- Middle of a 3 kW servo motor's frame: joins two end plates 127 mm apart, holds the stator and, without a fan, sheds the winding's heat of about 105 W and the core's. Datums: shaft axis and rear face; angles run anticlockwise as seen from the front, with the top at 90°.
- Stator: steel, 165 mm diameter, from 27 to 107 mm. It must not turn at 57.3 N m, also when 60 K warmer. A 4 mm pin enters its rim at the top, at 39 mm.
- End plates: 166 mm spigots, 5 mm long, with O-rings; M8 screws on a 185 mm circle at 57°, 147°, 237° and 327°.
- M12 mounting screws with 18 mm heads pass outside, on a 200 mm circle at 45°. Outline: 180 mm square.
- On top: a terminal box centred at 24 mm, M3 screws at ±13 along and ±24 across; three 3.2 mm leads at 16 mm, 8.4 apart; an M4 earth screw at 31.6 mm, 13.5 to the left as seen from the front.
- Dust, coolant spray, 40 °C. 10,000 a year.

Everything that cools can run lengthwise, so I extrude the profile in 6063-T6, saw it and bore it. A cross of two 180 × 120 mm rectangles round an R89 barrel leaves its four corners open for the mounting screws.

The left and right sides have seven grooves each, 5 mm wide at a 10 mm pitch on either side of a plain band, down to the barrel. An M8 screw takes the place of an eighth.

The stator's bore is 164.8 mm, which gives 0.2 mm of shrink and a 6.6 mm barrel wall. At 60 K the aluminium outgrows the steel by 11·10⁻⁶ · 165 · 60 = 0.11 mm, so it still grips. A 162 mm land in front stops the stator at 107 mm.

Both ends are bored to 166 mm, 5.5 mm deep. The window for the leads is 20 × 26 mm with R5.5 corners and ends 1 mm short of the stator, so it doesn't interrupt the shrink fit.

CAD program (build123d, mm):

```python
"""Housing. z = 0 is its rear face, z runs forward and y up.

Stations (HOUSING_REAR, STACK_FRONT, EARTH_X and the names in _AT) count from the motor's mounting face, which lies at z = 147, rearward negative.
"""

import math
from build123d import *

SIDE = 180
FLANGE_T = 20
TIE_CIRCLE, TIE_ANGLE = 185, 57
TIE_SCREW = 8
TIE_THREAD = 22
HOUSING_L, LOBE_W, BARREL_R = 127, 120, 89
LOBE_EDGE, LOBE_ROOT = 4, 8
GROOVE_W, GROOVE_FIRST, GROOVE_PITCH, GROOVES_ABOVE, GROOVES_BELOW, GROOVE_EDGE = 5, 18.5, 10, 4, 3, 0.5
HOUSING_REAR = -FLANGE_T - HOUSING_L
REGISTER_D, REGISTER_L, LAND_D = 166, 5.5, 162
WINDOW_W, WINDOW_L, WINDOW_AT, WINDOW_CORNER = 26, 20, -131, 5.5  # way of the phase leads
STATOR_PIN_D = 4
STATOR_PIN_AT = -108
EARTH_SCREW = 4
EARTH_X = -115.4
EARTH_Y = -13.5
POWER_AT = -123
FOOT_SCREW_X = 13
FOOT_SCREW_Y = 24
SMALL_SCREW = 3
SMALL_THREAD = 7.2
STACK_FRONT = -40
STATOR_D = 165
STATOR_SHRINK = 0.2  # the housing outgrows the stack by 0.1 at working heat
SEAT_FIT = 0.01
PITCH = {2: 0.4, 3: 0.5, 4: 0.7, 8: 1.25, 12: 1.75}  # ISO coarse threads
TAP_DRILL = {2: 1.6, 3: 2.5, 4: 3.3, 8: 6.8, 12: 10.2}
HANG = (Align.CENTER, Align.CENTER, Align.MAX)


def polar(r, angle):
    return r * math.cos(math.radians(angle)), r * math.sin(math.radians(angle))


def circle_of(d, count, first=0):
    return [polar(d / 2, first + 360 * k / count) for k in range(count)]


def corners(a, b):
    return [(a, b), (-a, b), (-a, -b), (a, -b)]


def outline(points, plane=Plane.XZ):
    """A closed outline through points (a, b), or (a, b, radius) at a rounded corner."""
    with BuildSketch(plane) as section:
        with BuildLine():
            Polyline(*[p[:2] for p in points], close=True)
        make_face()
        for a, b, radius in (p for p in points if len(p) > 2):
            fillet(section.vertices().sort_by_distance((a, b, 0))[0], radius)
    return section.sketch


def drill_depth(d, thread):
    return thread + 2 * PITCH[d]


def tapped(d, thread):
    """The room of a blind tapped hole, from z = 0 down."""
    with BuildPart() as hole:
        Cylinder(d / 2, thread, align=HANG)
        Cylinder(TAP_DRILL[d] / 2, drill_depth(d, thread), align=HANG)
    return hole.part


TIE_HOLES = circle_of(TIE_CIRCLE, 4, TIE_ANGLE)
FOOT_HOLES = corners(FOOT_SCREW_X, FOOT_SCREW_Y)


def frame_outline():
    """The cross round the barrel that housing and rear end plate share."""
    with BuildSketch() as cross:
        Rectangle(SIDE, LOBE_W)
        Rectangle(LOBE_W, SIDE)
        Circle(BARREL_R)
        fillet(cross.vertices().filter_by(lambda v: math.hypot(v.X, v.Y) < BARREL_R + 0.1), LOBE_ROOT)
        fillet(cross.vertices().filter_by(lambda v: max(abs(v.X), abs(v.Y)) > SIDE / 2 - 0.1), LOBE_EDGE)
    return cross.sketch


def housing_section():
    """The extruded profile: seven grooves a side, alike when turned by half a turn."""
    levels = [GROOVE_FIRST + k * GROOVE_PITCH for k in range(GROOVES_ABOVE)] + [-GROOVE_FIRST - k * GROOVE_PITCH for k in range(GROOVES_BELOW)]
    with BuildSketch() as grooves:
        with Locations(*[(way * SIDE / 2, way * y) for way in (1, -1) for y in levels]):
            Rectangle(SIDE / 2, GROOVE_W)
        Circle(BARREL_R, mode=Mode.SUBTRACT)
    with BuildSketch() as section:
        add(frame_outline())
        add(grooves.sketch, mode=Mode.SUBTRACT)
        fillet(section.vertices().filter_by(lambda v: abs(v.Y) < max(levels) + GROOVE_W), GROOVE_EDGE)
        Circle(LAND_D / 2, mode=Mode.SUBTRACT)
    return section.sketch


STATOR_SEAT_R, STATOR_STOP = (STATOR_D - STATOR_SHRINK) / 2, STACK_FRONT - HOUSING_REAR
HOUSING_REAR_CUT = [(REGISTER_D / 2 + 0.4, 0), (REGISTER_D / 2, 1), (REGISTER_D / 2, REGISTER_L), (STATOR_SEAT_R, REGISTER_L + 1), (STATOR_SEAT_R, STATOR_STOP)]
HOUSING_FRONT_CUT = [(REGISTER_D / 2 + 0.4, HOUSING_L), (REGISTER_D / 2, HOUSING_L - 1), (REGISTER_D / 2, HOUSING_L - REGISTER_L)]

top = Plane((0, SIDE / 2, -HOUSING_REAR), x_dir=(0, 0, 1), z_dir=(0, 1, 0))  # x: station, y: across
with BuildPart() as housing:
    extrude(housing_section(), HOUSING_L)
    revolve(outline([*HOUSING_REAR_CUT, (0, STATOR_STOP), (0, 0)]), Axis.Z, mode=Mode.SUBTRACT)
    revolve(outline([*HOUSING_FRONT_CUT, (0, HOUSING_L - REGISTER_L), (0, HOUSING_L)]), Axis.Z, mode=Mode.SUBTRACT)
    with Locations(*[Pos(x, y, HOUSING_L) for x, y in TIE_HOLES], *[Pos(x, y) * Rot(180, 0, 0) for x, y in TIE_HOLES]):
        add(tapped(TIE_SCREW, TIE_THREAD), mode=Mode.SUBTRACT)
    with BuildSketch(top):
        with Locations((WINDOW_AT, 0)):
            RectangleRounded(WINDOW_L, WINDOW_W, WINDOW_CORNER)
    extrude(amount=-SIDE / 4, mode=Mode.SUBTRACT)
    with Locations(top):
        with Locations(*[(POWER_AT + x, y) for x, y in FOOT_HOLES]):
            add(tapped(SMALL_SCREW, SMALL_THREAD), mode=Mode.SUBTRACT)
        with Locations((STATOR_PIN_AT, 0)):
            Hole((STATOR_PIN_D - SEAT_FIT) / 2, SIDE / 4)
        with Locations((EARTH_X, EARTH_Y)):
            Hole(EARTH_SCREW / 2, SIDE / 4)

result = housing.part
```
